- Holds a plastic window pane in a steel door against a push from outside.
- The door's skin is 1.5 mm thick, with an opening 298 wide and 530 high. The pane, 3 mm thick, lies behind it and overlaps 24 mm at each side.
- Each retainer serves half of one side. Two M3 studs, 180 mm apart, stand 12 mm outside the opening's edge and pass through 6 mm holes in the pane, which must stay free to grow with heat.
- Midway up one side sits a lock, which needs 14 mm clear above and below its centre. The nearest stud is 52 mm from that centre.
- Load: 100 N on the pane, so 25 N on each retainer, spread along it.
- Four to a door, 2,400 a year, dry indoors.

A strip that bridges two studs and bears on the pane between them is all that is needed. It is laser cut from 1.5 mm DC01, left flat and powder coated.

At 16 mm wide it stays within the 24 mm overlap, 4 mm from each edge, and covers the pane's 6 mm holes. Its own holes are 3.4 mm, so the studs place the strip while the pane can still creep 1.5 mm each way beneath it.

The length is 240 mm: 30 mm beyond each stud, which spreads the pressure and ends 22 mm from the lock's centre. With 25 N spread along it, the bending between the studs is about 375 N·mm. Over a section modulus of 16 x 1.5² / 6 = 6 mm³ that is 62 MPa, well inside the steel's yield.

It is the same either way up, so one piece fits all four places.

The part in CadQuery (millimetres):

```python
"""Pane retainer."""

import cadquery as cq

SHEET = 1.5
CLEAR_M3 = 3.4
RETAINER_W = 16
RETAINER_L = 240
RETAINER_PITCH = 180

result = (
    cq.Workplane("XY")
    .rect(RETAINER_W, RETAINER_L)
    .extrude(SHEET)
    .edges("|Z")
    .fillet(3)
    .faces(">Z")
    .workplane(origin=(0, 0, SHEET))
    .rarray(1, RETAINER_PITCH, 1, 2)
    .hole(CLEAR_M3)
)
```
